- Carrying handle on top of a robot's plywood panel; it also holds two switches.
- Datum: middle of the panel's top edge. The panel is 5 mm thick and 178 wide.
- Panel fixings: M3 holes 80 mm either side, 7 mm below the edge.
- Hand tube: 95 mm long, bore 26.6, outside 33.4. It goes round the handle, level and centred, with at least 35 mm of finger room below.
- Switches: 62 mm either side, levers up. Each has a 12 mm threaded bush and a body 14 x 23 mm (long side across the robot), 17 deep, with 25 mm terminals and their wires below.
- Load: 45 N upward at the tube.
- Room: 200 mm wide, 90 mm above the panel.
- Quantity: one a year.

The top member has to pass through a 26.6 mm bore and still house a 14 mm switch body. Channel of 20 x 14 x 1.5 mm does both: its diagonal is 24.4 mm, and 17 mm is free inside.

One sawn length, notched, drilled and folded, makes top and legs, with no welding. The folds have a 4 mm outside radius, which calls for the soft T4 temper. The tube must go on first. At the corners the top's flanges lap over the legs' and take a rivet on each side.

The hoop is 174 mm wide and rises 65.5 mm. That leaves 40 mm for fingers, and 22 mm below the terminals for wires. Lower down, the legs lose their web and the two flanges pinch in to grip the 5 mm panel. In the middle of the top, 45 N gives about 14 MPa.

CAD program (FreeCAD, mm):

```python
"""Handle frame.

z is up; the origin is the middle of the handle's top face, 65.5 mm above the middle of the panel's top edge.
"""

import FreeCAD as App
import Part
from FreeCAD import Vector

PLY = 5
M3_CLEAR = 3.4
CHANNEL_W, CHANNEL_H, CHANNEL_T = 20, 14, 1.5
HANDLE_W, HANDLE_RISE, HANDLE_R = 174, 65.5, 4  # a fold this tight wants the T4 temper
KNEE, FORK_FOOT = 39.5, 13  # where the web ends; the length that lies on the wood
LAP_FROM, LAP_TO, LAP = 60, 71, 1.55  # the top flanges spring out over the legs'
RIVET_Y, RIVET_DROP, RIVET_HOLE = 78, 9, 3.3
FORK_SCREW_Y, FORK_SCREW_DROP = 80, 7
SWITCH_Y, SWITCH_HOLE = 62, 12.2
REAR = Vector(1, 0, 0)
LEFT = Vector(0, -1, 0)


def rod(d, a, b):
    """A cylinder from point a to point b."""
    a, b = Vector(*a), Vector(*b)
    return Part.makeCylinder(d / 2, (b - a).Length, a, b - a)


def disc(d, z, at=(0, 0)):
    return rod(d, (*at, z[0]), (*at, z[1]))


def polygon(points):
    return Part.makePolygon([Vector(*p) for p in points + points[:1]])


HANDLE_TOP = HANDLE_W / 2 - HANDLE_R  # half of the straight top
CHANNEL_IN = CHANNEL_W / 2 - CHANNEL_T

out, end, foot = CHANNEL_W / 2, HANDLE_W / 2, -HANDLE_RISE - FORK_FOOT


def flange(y, lap):
    corners = [(CHANNEL_IN, -CHANNEL_T), (CHANNEL_IN + lap, 0.2 - HANDLE_R), (CHANNEL_IN + lap, -CHANNEL_H), (out + lap, -CHANNEL_H),
               (out + lap, 0.2 - HANDLE_R), (out, -CHANNEL_T)]
    return polygon([(x, y, z) for x, z in corners])


corners = [(0, 0), (0, -CHANNEL_T), (end - CHANNEL_T, -CHANNEL_T), (end - CHANNEL_T, -KNEE), (end, -KNEE), (end, 0)]
web = Part.Face(polygon([(-out, y, z) for y, z in corners])).extrude(REAR * CHANNEL_W)
for y, z, r in ((end, 0, HANDLE_R), (end - CHANNEL_T, -CHANNEL_T, HANDLE_R - CHANNEL_T)):
    fold = [e for e in web.Edges if (e.CenterOfMass - Vector(0, y, z)).Length < 0.01]
    web = web.makeFillet(r, fold)

top_flange = Part.makeLoft([flange(0, 0), flange(LAP_FROM, 0), flange(LAP_TO, LAP), flange(HANDLE_TOP, LAP)], True, True)

# the leg's flange, pinched in to the plywood
corners = [(CHANNEL_IN, -HANDLE_R), (CHANNEL_IN, -KNEE), (PLY / 2, -HANDLE_RISE), (PLY / 2, foot),
           (PLY / 2 + CHANNEL_T, foot), (PLY / 2 + CHANNEL_T, -HANDLE_RISE), (out, -KNEE), (out, -HANDLE_R)]
tine = Part.Face(polygon([(x, end, z) for x, z in corners])).extrude(LEFT * CHANNEL_H)
tine = tine.makeFillet(HANDLE_R, [e for e in tine.Edges if abs(e.CenterOfMass.z + HANDLE_RISE) < 0.01])

flanges = [top_flange, tine]
flanges += [f.mirror(Vector(0, 0, 0), REAR) for f in flanges]
frame = web.fuse(flanges).removeSplitter()

frame = frame.cut(disc(SWITCH_HOLE, (-CHANNEL_T, 0), (0, SWITCH_Y)))
for y, z, d in ((RIVET_Y, -RIVET_DROP, RIVET_HOLE), (FORK_SCREW_Y, -HANDLE_RISE - FORK_SCREW_DROP, M3_CLEAR)):
    frame = frame.cut(rod(d, (-CHANNEL_W, y, z), (CHANNEL_W, y, z)))
frame = frame.fuse(frame.mirror(Vector(0, 0, 0), LEFT)).removeSplitter()

result = frame
Part.show(result)
```
